- Keeps loads from sliding on the deck of a warehouse robot.
- Deck: flat aluminium, 1,230 x 900 mm, corners 100.
- Datum: the deck's middle; x rearward, y to the right (mm).
- Stops standing on the deck: 80 x 16 at (-510, -420), 70 x 16 at (-510, 420), and a post of 22 at (440, 322).
- Deck screws: countersunk M4, flush, at x 0, ±280 and ±560, y ±291.5. They are undone in service while the mat stays on.
- Load: boards 800 long and wider than the deck, with up to 600 kg. Braking at up to 2 m/s² on a 5% ramp.
- Warehouse dust, traces of oil from spare parts.
- 300 a year.

Braking on the ramp asks for a friction of (2 + 0.49) / 9.81 = 0.25 under the board. Bare painted metal with a trace of oil may not give that; rubber does. Nitrile rubber also stands the oil.

The pressure is low: 5.9 kN on 0.8 x 0.89 m is 8 kPa. So 4 mm of sheet is enough, and it is cut flat and glued down.

The outline stays 3 mm inside the deck's edge all round. A mat that ended flush or overhung would be caught by passing boards and peel.

The openings for the stops leave 0.5 mm on each side, which hides the joint and still lets the mat drop over them. Over each deck screw is a 10 mm hole for the key. Without these holes the glued mat would have to be torn off to open the deck.

The part in CadQuery (millimetres):

```python
"""Deck mat."""

import cadquery as cq

SIDES = (-1, 1)  # left, right
PEDESTAL_W = 313
SKIN_T = 1.5
DECK_L = 615
DECK_W = 450
DECK_R = 100
MAT_T = 4
MAT_INSET = 3
SIDE_STOP_AT = (-510, 420)
SIDE_STOP = (70, 16, 15)
SIDE_PAD = (80, 16, 8)
DECK_POST_AT = (440, 322)
DECK_POST_D = 22
POST_TUBE = (40, 40, 4)
DECK_SCREW_X = (-560, -280, 0, 280, 560)
FRAME_Y = PEDESTAL_W - SKIN_T - POST_TUBE[0] / 2


def both_sides(x, y):
    return [(x, s * y) for s in SIDES]


def rounded_plate(length, width, radius):
    return (
        cq.Workplane("XY")
        .rect(length, width)
        .extrude(MAT_T)
        .edges("|Z")
        .fillet(radius)
    )


DECK_SCREWS = [(x, s * FRAME_Y) for s in SIDES for x in DECK_SCREW_X]
SIDE_STOPS = both_sides(*SIDE_STOP_AT)

mat = rounded_plate(2 * (DECK_L - MAT_INSET), 2 * (DECK_W - MAT_INSET), DECK_R - MAT_INSET)

for (x, y), (length, width, height) in zip(SIDE_STOPS, (SIDE_PAD, SIDE_STOP)):
    mat = mat.cut(rounded_plate(length + 1, width + 1, 4).translate((x, y, 0)))

mat = (
    mat.faces(">Z")
    .workplane(origin=(0, 0, 0))
    .pushPoints([DECK_POST_AT])
    .hole(DECK_POST_D + 1)
    .faces(">Z")
    .workplane(origin=(0, 0, 0))
    .pushPoints(DECK_SCREWS)
    .hole(10)  # for the key
)

result = mat
```
